Pumps dose liquids into a closed culture vessel. This part carries one liquid from a hose through the headplate and lets it drip into the culture.

- Headplate: 12 mm thick. The culture stands 60 mm below its underside.
- Gland in the headplate: grips a 6.35 mm round tube, whose height can be reset. Its nut ends 22.5 mm above the headplate's top.
- Drops must fall clear of the headplate, and the outlet must stay out of the culture.
- Hose barb at the upper end: 6.35 mm outside, 4.55 mm inside, 20 mm long. It points outward, 30° above level, and the joint may have no crevice.
- Inside pressure: up to 0.7 bar.
- Touches sterile liquids; steamed at 121 °C.
- Quantity: 900 a year, three per system.

One bent tube does the whole job, with no joint inside the vessel. I use 316L tube, 6.35 mm with a 0.9 mm wall, which suits the gland and matches the barb's bore. It is electropolished, so that residues rinse off.

The straight leg is 70 mm long. At its lowest setting, 35 mm hangs below the headplate, 12 mm passes through it and 23 mm stands above. The outlet is then 25 mm over the culture, and the bend starts 0.5 mm above the nut. The gland only ever grips straight, round tube.

A 60° bend points the barb 30° above level. Its 20 mm radius is just over three tube diameters, which keeps the bore open. After the bend, 11 mm of straight tube gives the welding head a hold, and the barb is butt-welded there.

Pressure pushes the tube outward with only 0.07 × π × 3.175² = 2.2 N, which the gland's grip can hold.

The model, in CadQuery:

```python
"""Feed tube."""

from math import cos, radians, sin

import cadquery as cq

TUBE = 6.35
TUBE_WALL = 0.9

# The tube's path from the origin up z, bending toward x
FEED = 70
BEND, BEND_RADIUS = 60, 20
END_FEED = 11


def on_bend(angle):
    """The point (x, z) of the centre line at an angle into the bend."""
    a = radians(angle)
    return BEND_RADIUS * (1 - cos(a)), FEED + BEND_RADIUS * sin(a)


centre_line = (
    cq.Workplane("XZ")
    .moveTo(0, 0)
    .lineTo(0, FEED)
    .threePointArc(on_bend(BEND / 2), on_bend(BEND))
    .polarLine(END_FEED, 90 - BEND)
)

result = (
    cq.Workplane("XY")
    .circle(TUBE / 2)
    .circle(TUBE / 2 - TUBE_WALL)
    .sweep(centre_line)
)
```
